A welded machine base stands on four legs of square steel tube, 100 × 100 × 6 mm, and each leg needs a closed foot end that takes a levelling foot. The tube meets the part from above, centred; the foot's M16 stem comes from below on the same centre, and its end may stand up inside the tube. On an uneven floor two diagonal feet can carry the whole loaded machine, so allow 6 kN upward on the stem. The base stands indoors. 48 are needed a year.

The stem pushes up in the middle of an open tube, so the part works as a plate in bending over the 88 mm between the tube's walls. I take S235, which welds to the leg without trouble, 15 thick. Reckoned as a simple strip, the moment is 6000 × 88 / 4 = 132 Nm. Beside the hole 100 mm of width remain, with a section modulus of 3750 mm³, which gives 35 MPa.

The thickness also gives the M16 thread 15 mm of hold, so no nut has to be welded inside the leg. At 116 square the plate stands 8 mm proud of the tube all round, a ledge for the fillet weld. The corners are rounded to 10 so that they catch no shins. Outline and hole are laser-cut, and the thread is tapped after welding, when heat can no longer distort it.

The part in build123d (millimetres):

```python
"""Leg plate."""

from functools import cache
from build123d import *

UP = (0, 0, 1)
STANDING = (Align.CENTER, Align.CENTER, Align.MIN)
CUT = Mode.SUBTRACT


def facing(point, way, x_dir=None):
    return Location(Plane(point, x_dir=x_dir, z_dir=way))


LEG_PLATE = 116
LEG_PLATE_T = 15
MACHINE_FOOT = (120, 30, 16, 140)


def rod(d, points, way, length, mode=Mode.ADD):
    with Locations(*[facing(point, way) for point in points]):
        Cylinder(d / 2, length, align=STANDING, mode=mode)


def hole(d, points, way, depth):
    rod(d, points, way, depth, CUT)


def slab(plane, points, thickness, radius=0, mode=Mode.ADD):
    """Extrudes a polygon along the plane's normal, with its corners rounded."""
    with BuildSketch(plane) as outline:
        Polygon(*points, align=None)
        if radius:
            fillet(outline.vertices(), radius)
    extrude(outline.sketch, thickness, dir=plane.z_dir, mode=mode)


def oblong(x, y):
    (x0, x1), (y0, y1) = [v if isinstance(v, (tuple, list)) else (-v / 2, v / 2) for v in (x, y)]
    return [(x0, y0), (x1, y0), (x1, y1), (x0, y1)]


@cache
def make_leg_plate():
    with BuildPart() as plate:
        slab(Plane.XY, oblong(LEG_PLATE, LEG_PLATE), LEG_PLATE_T, 10)
        hole(MACHINE_FOOT[2], [(0, 0, 0)], UP, LEG_PLATE_T)
    return plate.part


result = make_leg_plate()
```
